Design the piece that guides and seals the rod at the front of a small air cylinder, 1,500 a year. The datum is the floor of the cylinder's bore.
- Behind the floor the bore is 12.7 mm; ahead of it a seat, bored to 11.11 mm and then closed by 0.025 mm in anodising, runs 4.7 mm to the front face. The piece goes in from behind.
- The rod is 6.31 mm and slides 25.4 mm, greased, in clean surroundings. Its O-ring is 6.07 × 1.78 mm.
- A static O-ring of 9.5 × 1 mm seals the seat.
- A soft stop ring (8 mm inside, 11 outside, 2 thick) is carried here, its free face 3.8 mm behind the floor and 0.9 mm proud.
- A 1.2 mm air hole in the bore wall, centred 1.45 mm behind the floor, must stay open.
- A hard stop brings a rod fitting to 2.0 mm from the front face.
- Forward loads: 250 N each stroke, and 10 bar.

Air and end blows push this piece forward, so a 12.5 mm flange, 0.8 mm thick, bears on the bore's floor, and a press fit only keeps it still. At 0.045 mm the fit is a heavy one: it closes the bore by about 0.015 mm, which leaves the rod about 0.025 mm of play. It is turned from phosphor bronze, which runs well on a greased steel rod. Seat, shoulder, bore and grooves come from one chucking, so they run true.

Behind the flange the outside is 11.13 mm. That leaves a 0.8 mm ring of space in the bore, where the air hole opens. A spigot, 8.0 mm at its root and 8.3 mm near its end, grips the stop ring.

The rod seal's groove is 9.2 mm across, which squeezes the cord by 19%. The static seal's groove starts 0.7 mm beyond its front end; directly over the first, it would leave only 0.18 mm of wall. The nose stands 1.7 mm out of the body. That makes the outer land 5 mm long and still clears the rod fitting by 0.3 mm in a hard stop.

CAD program (CadQuery, mm):

```python
"""Rod bush. The spigot that carries the bumper (the soft stop ring) ends at z = 0; the flange bears on the bore's floor, at z = 2.9; +z is forward."""

import math
import cadquery as cq

INCH = 25.4
EDGE, SMALL_EDGE = 0.3, 0.15  # broken edges
STROKE = INCH
ROD_NOMINAL = INCH / 4
GLAND_W = 2.4
ROD_GLAND_D = 9.2
STATIC_GLAND_W = 1.3
STATIC_GLAND_DEPTH = 0.78
BUMPER_ID = 8
BUMPER_T = 2
BUMPER_GIVE = 0.9  # how far each stands out of its seat
BUMPER_SEAT, BUMPER_GRIP = BUMPER_T - BUMPER_GIVE, 0.3  # the seats are dovetails, so much tighter at their lip
BODY_L = 43.3
BUSH_BORE, BUSH_SEAT = 7 / 16 * INCH, 38.6  # the seat's diameter, and the distance of the bore's floor, where it starts, from the body's rear face
LEAD_ANGLE = 30
POCKET_DEPTH = 1.5
PLUG_L = 4
PLUG_X = -POCKET_DEPTH  # outer face of the cylinder's rear plug, from the body's rear face
PISTON_X = PLUG_X + PLUG_L + BUMPER_GIVE
PISTON_SKIRT, PISTON_LAND = 2.8, 0.8  # behind and before the seal; the skirt is the rod's second bearing
PISTON_L = PISTON_SKIRT + GLAND_W + PISTON_LAND
BUSH_X = PISTON_X + PISTON_L + STROKE + BUMPER_GIVE
BUSH_OUT, BUSH_NOSE_D = 1.7, 10.5  # its nose stands out of the body
BUSH_L, BUSH_D = BODY_L + BUSH_OUT - BUSH_X, BUSH_BORE + 0.02  # 0.045 tight in the anodised seat
BUSH_FLANGE_D, BUSH_FLANGE_L = 12.5, 0.8
BUSH_SHOULDER = BUSH_SEAT - BUSH_X
BUSH_GLAND_AT = BUMPER_SEAT + 0.8  # the rod seal's groove
BUSH_SEAL_AT, BUSH_SEAL_D = 5, BUSH_BORE - 2 * STATIC_GLAND_DEPTH  # the static seal's groove


def half_section(points):
    """The half section of a round piece about z, from (diameter, z) corners."""
    return cq.Workplane("XZ").polyline([(d / 2, z) for d, z in points]).close()


def run_of(rise, angle=LEAD_ANGLE):
    """Length of a lead-in cone of that radial size."""
    return rise / math.tan(math.radians(angle))


def groove(outside_d, root_d, width):
    """The room of an O-ring's groove on the outside of a round piece, from z = 0 up."""
    return cq.Workplane("XY").circle(outside_d / 2).circle(root_d / 2).extrude(width)


flange, face, lip = BUSH_SHOULDER - BUSH_FLANGE_L, BUSH_L - BUSH_OUT, BUMPER_ID + BUMPER_GRIP
outline = [
    (ROD_NOMINAL + 2 * SMALL_EDGE, 0), (lip - 2 * SMALL_EDGE, 0), (lip, SMALL_EDGE), (BUMPER_ID, BUMPER_SEAT), (BUSH_D, BUMPER_SEAT),
    (BUSH_D, flange), (BUSH_FLANGE_D, flange), (BUSH_FLANGE_D, BUSH_SHOULDER), (BUSH_D, BUSH_SHOULDER),
    (BUSH_D, face), (BUSH_NOSE_D, face + run_of((BUSH_D - BUSH_NOSE_D) / 2)), (BUSH_NOSE_D, BUSH_L - EDGE), (BUSH_NOSE_D - 2 * EDGE, BUSH_L),
    (ROD_NOMINAL, BUSH_L), (ROD_NOMINAL, run_of(SMALL_EDGE)),
]
rod_gland = cq.Workplane("XY", origin=(0, 0, BUSH_GLAND_AT)).circle(ROD_GLAND_D / 2).extrude(GLAND_W)

result = (
    half_section(outline)
    .revolve(360, (0, 0, 0), (0, 1, 0))
    .cut(rod_gland)
    .cut(groove(BUSH_D, BUSH_SEAL_D, STATIC_GLAND_W).translate((0, 0, BUSH_SEAL_AT)))
)
```
